- Covers the tail of a servo motor that sticks out of a robot wrist, against metal dust and knocks.
- Datum: the wrist's pitch axis; x runs along the motor, y along the pitch axis.
- The wrist body ends in a flat face at x 38, 88 mm wide in y and 103 mm high. It has two M4 threads at 43 mm above and below the middle.
- The motor is 60 mm square inside the body. What sticks out is round, Ø54 mm at most, and ends at x 73. Its cable outlet reaches 37 mm sideways at x 61.
- The body tilts in a fork. Everything must pass within 92 mm of the pitch axis and within 46 mm either side of the middle.
- Hand-tight loads only; the motor's case gets warm.
- 40 a year.

Between a motor that ends at 73 mm and a fork at 92 mm there is little depth, so the cap follows the motor closely. It ends at x 77. Its farthest edge swings at about 83 mm and clears the fork by some 9 mm.

In width the cable outlet decides. The cap is 83 mm wide at the root and 80 mm at the end, and leaves about 1 mm beside the outlet. In height it needs only 70 mm, narrowing to 64 mm. The corners round off from 12 to 22 mm toward the end.

It is sintered from PA12 with 2.5 mm walls, then filled and painted. A mould would not pay at this number.

As the shell is lower than the screws' spacing, a 30 × 98 mm strip, 4 mm thick, crosses its root and forms two tabs with 4.5 mm holes.

The part in CadQuery (millimetres):

```python
"""Tail cap."""

import cadquery as cq

CLEARANCE = {3: 3.4, 4: 4.5, 5: 5.5, 6: 6.6, 8: 9, 10: 11, 12: 13.5, 16: 17.5}
SERVO_J6_SIZE = 60
SERVO_J6_LENGTH = 100
BODY_X = 38
J6_MOTOR_X = -27
TAIL_SCREWS = [(0, 43), (0, -43)]


def boxes(w, h, r):
    return cq.Sketch().rect(w, h).vertices().fillet(r)


def taper(*sections):
    """A loft through (place along the axis, sketch)."""
    placed = [sketch.moved(cq.Location(cq.Vector(0, 0, at))) for at, sketch in sections]
    return cq.Workplane("YZ").placeSketch(*placed).loft(ruled=True)


def make_tail_cap():
    room, end = SERVO_J6_SIZE + 3, J6_MOTOR_X + SERVO_J6_LENGTH + 4
    base = cq.Workplane("YZ", origin=(BODY_X, 0, 0))

    shell = taper((BODY_X, boxes(83, room + 7, r=12)), (end, boxes(80, room + 1, r=22)))
    flange = base.placeSketch(boxes(30, 98, r=8)).extrude(4)
    cavity = taper((BODY_X, boxes(78, room + 2, r=10)), (end - 2.5, boxes(75, room - 4, r=19)))
    screws = base.pushPoints(TAIL_SCREWS).circle(CLEARANCE[4] / 2).extrude(4)

    return shell.union(flange).cut(cavity).cut(screws)


result = make_tail_cap()
```
